The displacer of a desk hot-air engine is a thin steel can, 11.5 mm outside, 10.9 mm inside and 28 mm long, open at its cold end. The plug closes that end airtight and joins the can to its rod, which has a 3.97 mm shoulder, the datum, and an M3 stud 6 mm long beyond it, whose first 1.3 mm is relieved to 2.3 mm across. The can's rim must lie 1 mm ahead of the shoulder. The whole moves in a 13 mm glass tube with a 10 mm stroke at up to 1,500 rpm, so weight counts, and nothing may stand out beyond the can's outside. The plug gets to about 130 °C and passes less than 1 N between can and rod. Make 10,000 a year.

Low weight and quick turning lead to aluminium 6061. The plug weighs about 1.4 g and is turned and tapped from bar.

A flange 1 mm thick and 11.5 mm across sets the can's rim at the right distance and lies flush with its outside. The rest is 10.8 mm across and enters the can by 5 mm. The gap of 0.05 mm all round is for a high-temperature cement, which has about 170 mm² to hold the can. The rod's pull is less than 1 N, but the air sealed in at 20 °C pushes harder: were all of it as hot as the glass tube's tip, 350 °C, its pressure would rise by 1.1 bar and push can and plug apart with about 11 N. That is still less than 0.1 N/mm² on the cement. A 0.3 mm chamfer leads the plug into the thin rim.

The M3 thread runs right through the 6 mm length, so all of the stud's thread is used and the rod's shoulder pulls up against the flange. The same cement on the thread locks it and seals the can.

CAD program (CadQuery, mm):

```python
"""Displacer plug."""

import cadquery as cq

EDGE = 0.3
CAN_D = 11.5
CAN_T = 0.3
PLUG_L, PLUG_FLANGE, BOND = 6, 1, 0.1
STUD_D = 3
PLUG_D = CAN_D - 2 * CAN_T - BOND

flange = cq.Workplane("XY").circle(CAN_D / 2).extrude(PLUG_FLANGE)
body = cq.Workplane("XY").circle(PLUG_D / 2).extrude(PLUG_L).faces(">Z").edges().chamfer(EDGE)

plug = flange.union(body).faces(">Z").workplane(origin=(0, 0, 0)).hole(STUD_D)

result = plug
```
